The right wheel's fixed axle lies in an open half bed on a mower and has to be held down from above. From the ground under the axles' middle (y to the right, z up), its centre is at z 105, and its 14 mm shank runs from y 84 to 112. The lower half ends at z 105. Two 4.2 mm screws come up through it at x ±14.5, y 103, and reach z 117.5. A steel plate in the lower half takes the motor's torque. It stands up to z 113 between y 90.2 and 94.2, 47.3 mm wide, and must stay free. The chassis' flank is on the inner side, and the turning hub begins at y 114. The mower's whole weight, 104 N, may push up at y 174. Wet surroundings; 100,000 a year.

The wheel stands far outside the bed, so its load levers the axle upward. With ribs bearing at y 88.9 and 105.5, the outer one takes 104 x 85.1 / 16.6 = 533 N. The screws stand further in, at y 103, and alone hold the cap down, so together they carry 104 x 85.1 / 14.1 = 628 N, or about 314 N each. That calls for glass-filled PA6, injection moulded.

Two ribs cross over the shank, cut to its 7 mm radius, and a third runs along it. The underside is at z 105.4. The cap therefore meets the axle while a 0.4 mm slit is still open, and the screws draw it onto the shank, not onto the other half.

The screw bosses are 7.6 mm across at the slit and widen upward. They give each screw about 12 mm of thread.

Walls of 2.5 mm leave the inside hollow, and the steel plate stands there without touching. The inner side follows the chassis' flank with a 0.4 mm gap. The outer end stops at y 113, 1 mm short of the hub. The body rises to z 167.

The part in FreeCAD (millimetres):

```python
"""Right support. Upper half of an axle's clamp; two screws across the slit draw it onto the axle."""

import math
import FreeCAD as App
import Part
from FreeCAD import Vector

SIDES = (-1, 1)
WALL = 2.5
BIG = 4.2  # thread-forming screws
PILOT = {BIG: 3.3}
TUB = [(-416, 0, 130, 2, 7), (-414, 48, 130, 2, 7), (-408, 90, 130, 2, 7), (-396, 120, 128, 2, 7), (-378.5, 148, 127, 2, 6), (-354, 171.5, 127, 2, 7),
       (-323, 189.5, 130, 2, 10), (-275, 199.5, 138, 3, 13), (-222, 203, 145, 3, 14), (-184, 202, 150, 3, 14), (-161.5, 193, 155, 3, 12),
       (-144.5, 171, 166, 3, 7), (-127.5, 143, 176, 3, 4), (-109, 121, 182, 4, 4), (-78, 107.5, 184, 6, 4), (-10, 89.5, 190, 8, 4),
       (50, 73.5, 195, 7, 4), (112, 56.5, 200, 5, 4)]
SKIRT_Z = 54
KNEE_Z = 88
AXLE_Z = 105
AXLE_FLATS = (90, 107)
ARM_HALF = 27
PLATE_Y, PLATE_T = AXLE_FLATS[0] + 0.2, 4  # the steel plate that takes a motor's torque
CAP_SCREWS, SLIT_Z = [(s * 14.5, 103) for s in SIDES], AXLE_Z + 0.4
SHANK = (7, 84, 112)  # the axle's shank: radius, and the y that it runs from and to


def tan(degrees):
    return math.tan(math.radians(degrees))


def outline(rect, radius=0.0, grow=0.0, z=0.0):
    """A closed wire around the rectangle (x0, x1, y0, y1), moved outward by grow, with its corner arcs."""
    x0, x1, y0, y1 = rect[0] - grow, rect[1] + grow, rect[2] - grow, rect[3] + grow
    if not radius:
        return Part.makePolygon([Vector(x0, y0, z), Vector(x1, y0, z), Vector(x1, y1, z), Vector(x0, y1, z), Vector(x0, y0, z)])
    r = max(radius + grow, 0.2)
    arcs = []
    for x, y, start in ((x0 + r, y0 + r, 180), (x1 - r, y0 + r, 270), (x1 - r, y1 - r, 0), (x0 + r, y1 - r, 90)):
        angles = [math.radians(start + turn) for turn in (0, 45, 90)]
        arcs.append([Vector(x + r * math.cos(a), y + r * math.sin(a), z) for a in angles])
    edges = []
    for arc, following in zip(arcs, arcs[1:] + arcs[:1]):
        edges.append(Part.Arc(*arc).toShape())
        edges.append(Part.LineSegment(arc[2], following[0]).toShape())
    return Part.Wire(edges)


def stack(rect, radius, levels):
    """A solid through one outline at several (height, grow) levels."""
    return Part.makeLoft([outline(rect, radius, grow, z) for z, grow in levels], True, True)


def prism(rect, z0, z1, draft=1.0):
    """An extrusion that has its size at z0 and narrows toward z1 by the draft."""
    return stack(rect, 0, [(z0, 0), (z1, -abs(z1 - z0) * tan(draft))])


def chords(points):
    run = [0.0]
    for a, b in zip(points, points[1:]):
        run.append(run[-1] + (b - a).Length)
    return run


def spline(points, parameters):
    curve = Part.BSplineCurve()
    curve.interpolate(Points=points, Parameters=parameters)
    return curve.toShape()


def sampled(points, run, parts=2):
    """Points, tangents and parameters along a spline through the points."""
    edge = spline(points, run)
    marks = [a + (b - a) * k / parts for a, b in zip(run, run[1:]) for k in range(parts)] + run[-1:]
    return [edge.valueAt(u) for u in marks], [edge.tangentAt(u) for u in marks], marks


def tub_ring(z, inset):
    """The chassis wall's outline at one height."""
    line = [Vector(x, y, 0) for x, y, *_ in TUB]
    whole = [Vector(p.x, -p.y, 0) for p in line[:0:-1]] + line
    run, row = chords(whole), []
    for p, way, (_, _, top, lean, tuck) in zip(whole, sampled(whole, run, 1)[1], TUB[:0:-1] + TUB):
        drawn_in = (top - max(z, KNEE_Z)) * tan(lean) + tuck * max(KNEE_Z - z, 0) / (KNEE_Z - SKIRT_Z)
        row.append(p + Vector(way.y, -way.x, 0) * drawn_in + Vector(0, 0, z))
    points, ways, marks = sampled(row, run)
    row = [p + Vector(w.y, -w.x, 0) * inset for p, w in zip(points, ways)]
    return Part.Wire([spline(row, marks), Part.LineSegment(row[-1], row[0]).toShape()])


def tub(inset=0.0):
    """The chassis as a solid block, or what lies so far inside its wall."""
    return Part.makeLoft([tub_ring(z, inset) for z in (SKIRT_Z + inset, KNEE_Z, 230)], True, True)


def pilot(x, y, mouth, floor, screw):
    """The drafted hole for a thread-forming screw, with its lead-in."""
    r = PILOT[screw] / 2
    profile = [(0, mouth), (r + 0.4, mouth), (r, mouth + 0.5), (r, mouth + 2), (r - (floor - mouth - 2) * tan(0.6), floor), (0, floor), (0, mouth)]
    face = Part.Face(Part.makePolygon([Vector(x + px, y, pz) for px, pz in profile]))
    return face.revolve(Vector(x, y, 0), Vector(0, 0, 1), 360)


def axle_collar(inset):
    barrel = Part.makeCylinder(25 - inset, 23, Vector(0, 92, AXLE_Z), Vector(0, 1, 0))
    return barrel.common(prism((-30, 30, 85, 113 - inset), AXLE_Z - bool(inset), AXLE_Z + 30, draft=1.5))


def axle_ribs(reach):
    """Ribs that bed the axle."""
    inner, outer, end = PLATE_Y - 1.3, PLATE_Y + PLATE_T + 1.3, AXLE_FLATS[1] - 1.5
    return [prism((-11, 11, inner - 1, inner + 1), AXLE_Z, reach, -0.5),
            prism((-12, 12, end - 1.3, end + 1.3), AXLE_Z, reach, -0.5),
            prism((-1.2, 1.2, outer, 112), AXLE_Z, reach, -0.5)]


def axle_bed():
    """The axle's shank, as the clamp halves see it."""
    return [Part.makeCylinder(SHANK[0], AXLE_FLATS[1] - 80, Vector(0, 80, AXLE_Z), Vector(0, 1, 0)),
            Part.makeCylinder(7.7, 116 - AXLE_FLATS[1], Vector(0, AXLE_FLATS[1], AXLE_Z), Vector(0, 1, 0))]


def support_body(inset=0.0):
    block = stack((-ARM_HALF, ARM_HALF, 60, 103), 5,
                  [(AXLE_Z - bool(inset), -inset), (160 - inset * 0.4, -1.5 - inset), (167 - inset, -7 - inset * 0.4)])
    return block.fuse(axle_collar(inset)).removeSplitter()


support = support_body().cut(support_body(WALL))

inside = support_body(WALL / 2)
posts = [Part.makeCone(3.8, 3.8 + (170 - AXLE_Z) * tan(0.9), 170 - AXLE_Z, Vector(x, y, AXLE_Z)) for x, y in CAP_SCREWS]
fittings = [s for f in axle_ribs(170) + posts for s in inside.common(f).Solids]
support = support.multiFuse(fittings).removeSplitter()

slit = Part.makeBox(80, 70, SLIT_Z - AXLE_Z + 1, Vector(-40, 50, AXLE_Z - 1))
for tool in [tub(-0.4), slit] + axle_bed() + [pilot(x, y, SLIT_Z, AXLE_Z + 14, BIG) for x, y in CAP_SCREWS]:
    support = support.cut(tool)

result = support.removeSplitter()
Part.show(result)
```
